This is the lower half of the walls of an equipment box on a hovercraft's deck; an upper half, a lid and two hatches close it. Take the middle of its front face as datum. A battery stands on the deck from 214 mm to port, and a fuse from 274 mm aft. Lid and hatches meet 108 mm to each side, and hatch screws stand 160 mm out, 10 and 240 mm aft. Each outer bay takes a 46 × 138 mm pack, the port one also a 34 × 105 mm pack, and both must stay dry but vented. The middle must drain. The rear mounts of a camera head, 60 mm out and 165 mm aft, press down with about 40 N together. Foam grommets 15 mm high carry leads through the walls: 28 mm wide in front and 24 mm behind, both 90 mm to port, and 24 mm wide between the bays, 195 mm aft. Leads also run fore and aft under the head's rear mounts, and need open ways there: 28 mm wide at 90 mm to port, and 14 mm wide at 70 mm to starboard. A stop button with a 20 mm square body sits to starboard, 225 mm aft and 17 mm above the deck, on a 36 mm square plate that is glued over its way from outside. Five a year.

Everything here is a wall on a flat deck, so one routed plywood frame does it: 424 × 250 mm, 18 mm high, painted. It clears the battery by 2 mm.

The walls are 7 mm thick. Two inner walls centred 108 mm out stand under the joints between lid and hatches, and separate the dry bays from the middle. A rib 16 mm wide crosses the middle at 165 mm, right under the head's mounts. Bosses 18 mm square back up the hatch screws.

Leads pass through notches cut from the underside. They are 15 mm high, which leaves a 3 mm bridge, so the frame stays in one piece while it is glued down over grommets and leads. Only the stop button's way, 24 mm wide, goes through the full height, because the button's body reaches above this layer.

Two open notches, 14 mm wide, drain the middle in front and behind. Slots only 1.5 mm high in the back wall vent the pack bays. Inside corners have a 3.5 mm radius for the cutter.

The part in CadQuery (millimetres):

```python
"""Lower box frame.

The lists count x to port, but the solid is drawn underside up, so that port is -x. The front face lies at y = 180.
"""

import cadquery as cq

BOX_W = 424
BOX_L = 250
BOX_Y = 180
BOX_LAYER = 18
BOX_WALL = 7
BAY_X = 108
BOX_RIB = 16
BOSS_R = 9
HATCH_X = 160
HATCH_INSET = 10
ROUTER_R = 3.5
BOX_MID = BOX_Y + BOX_L / 2
HATCH_SCREW_Y = (BOX_Y + HATCH_INSET, BOX_Y + BOX_L - HATCH_INSET)
NOTCH_DEPTH = 15
NOTCH_L = 22
WEEP_X, WEEP_W, WEEP_H = 195, 12, 1.5  # in the lee of the back wall, they vent the packs
FRONT_WALL, BACK_WALL, SIDE_WALL, RIB_AT = BOX_Y + BOX_WALL / 2, BOX_Y + BOX_L - BOX_WALL / 2, (BOX_W - BOX_WALL) / 2, 345
PACK_PLUG_AT = (140, 375)
POWER_GROMMET_W = 24
POWER_WAY, POWER_WAY_W, DRAIN_WAY, SWITCH_WAY = 90, 28, -90, -70
STOP_BUTTON_Y = 405
STOP_BUTTON_WAY = 24
STOP_BUTTON_NOTCH = (-SIDE_WALL, STOP_BUTTON_Y, NOTCH_L, STOP_BUTTON_WAY)
LOWER_NOTCHES = [*[(side * BAY_X, PACK_PLUG_AT[1], NOTCH_L, POWER_GROMMET_W, NOTCH_DEPTH) for side in (1, -1)], (*STOP_BUTTON_NOTCH, BOX_LAYER),
                 *[(side * WEEP_X, BACK_WALL, WEEP_W, NOTCH_L, WEEP_H) for side in (1, -1)],
                 *[(x, y, width, NOTCH_L, NOTCH_DEPTH) for x, y, width in ((POWER_WAY, FRONT_WALL, POWER_WAY_W), (POWER_WAY, BACK_WALL, POWER_GROMMET_W),
                                                                           (DRAIN_WAY, FRONT_WALL, 14), (DRAIN_WAY, BACK_WALL, 14))],
                 *[(x, RIB_AT, width, 2 * BOX_RIB, NOTCH_DEPTH) for x, width in ((POWER_WAY, POWER_WAY_W), (SWITCH_WAY, 14))]]


def both_sides(points):
    return [(side * x, *rest) for side in (1, -1) for x, *rest in points]


HATCH_SCREWS = both_sides([(HATCH_X, y) for y in HATCH_SCREW_Y])


def box_bays():
    """A bay for packs on each side; between them a front and a rear bay, with a rib between these two."""
    walls = cq.Workplane("XY").pushPoints(both_sides([(BAY_X, BOX_MID)])).rect(BOX_WALL, BOX_L).extrude(BOX_LAYER)
    rib = cq.Workplane("XY").center(0, RIB_AT).rect(2 * BAY_X, BOX_RIB).extrude(BOX_LAYER)
    bosses = cq.Workplane("XY").pushPoints(HATCH_SCREWS).rect(2 * BOSS_R, 2 * BOSS_R).extrude(BOX_LAYER)
    return (
        cq.Workplane("XY")
        .center(0, BOX_MID)
        .rect(BOX_W - 2 * BOX_WALL, BOX_L - 2 * BOX_WALL)
        .extrude(BOX_LAYER)
        .cut(walls)
        .cut(rib)
        .cut(bosses)
        .edges("|Z")
        .fillet(ROUTER_R)
    )


layer = (
    cq.Workplane("XY")
    .center(0, BOX_MID)
    .rect(BOX_W, BOX_L)
    .extrude(BOX_LAYER)
    .edges("|Z")
    .fillet(2)
    .cut(box_bays())
)
for x, y, w, l, height in LOWER_NOTCHES:
    notch = cq.Workplane("XY", origin=(-x, y, BOX_LAYER - height)).rect(w, l).extrude(height)
    layer = layer.cut(notch)

result = layer
```
